Behind the wing, our aeroplane's body is a tapering box of thin plywood: 1.5 mm walls and a 2 mm belly. Please design the member that runs along each lower inside corner, joins wall to belly and carries the tail's bending.

The walls stand upright and close in at 5.8° a side towards the tail. The belly rises aft at 3.8°. Three cross-frames have corner notches 8.1 mm square. Measured aft from the middle of the first, they stand at 0, 165 and 332 mm. A wall doubler ends 32 mm ahead of the first frame. Behind the last one there is room up to 347 mm, and 9 mm above the belly.

A hard landing on the tailwheel puts about 200 N of push or pull along each member. Two per aircraft, 200 a year.

This is a straight strip of spruce, 8 × 8 mm and 351 mm long. Spruce is light and strong along the grain, and a saw is all it needs, so the stock must be straight-grained.

At 200 N the stress is 200 / 64 = 3.1 MPa, which is small for spruce. The section is therefore set by the notches and by the glue: each strip offers an 8 mm wide face to the wall and another to the belly, where the bare sheet edges would give only 1.5 or 2 mm.

The two tapers put the corner about 0.4° off square. Over 8 mm that is 0.05 mm, which glue fills, so the strip needs no bevel and the same piece fits left and right.

It starts 10 mm ahead of the first frame and ends 6 mm behind the middle of the last, so all three notches hold it.

The part in FreeCAD (millimetres):

```python
"""Bottom longeron.

Its origin is the middle of its front end, 10 ahead of the middle of the first frame, and its +x runs aft.
The stations below are measured from the wing's leading edge, with +x forward."""

import FreeCAD as App
import Part
from FreeCAD import Vector

PLY = 3  # formers, trays and pads
NOSE_X, TAPER_X, TAIL_X = 218, -549, -1165
HALF = 70
BELLY = [(TAIL_X, 320), (-50, 246, 500), (NOSE_X, 268)]
FLANK = [(NOSE_X, HALF), (TAPER_X, HALF, 150), (TAIL_X, 7)]
REAR_FORMER_X = {"hatch": -570, "boom": -735, "tail": -902}  # notched on the longerons
LONGERON = 8
LONGERON_X = -560


def slope(a, b):
    """The slope of the straight between two corners of a line."""
    return (b[1] - a[1]) / (b[0] - a[0])


BOTTOM_LONGERON_END = REAR_FORMER_X["tail"] - 2 * PLY

# The longeron lies along the straight rear parts of the flank and the belly
run = BOTTOM_LONGERON_END - LONGERON_X
length = round(Vector(run, run * slope(FLANK[1], FLANK[2]), run * slope(BELLY[0], BELLY[1])).Length)

result = Part.makeBox(length, LONGERON, LONGERON, Vector(0, -LONGERON / 2, -LONGERON / 2))
Part.show(result)
```
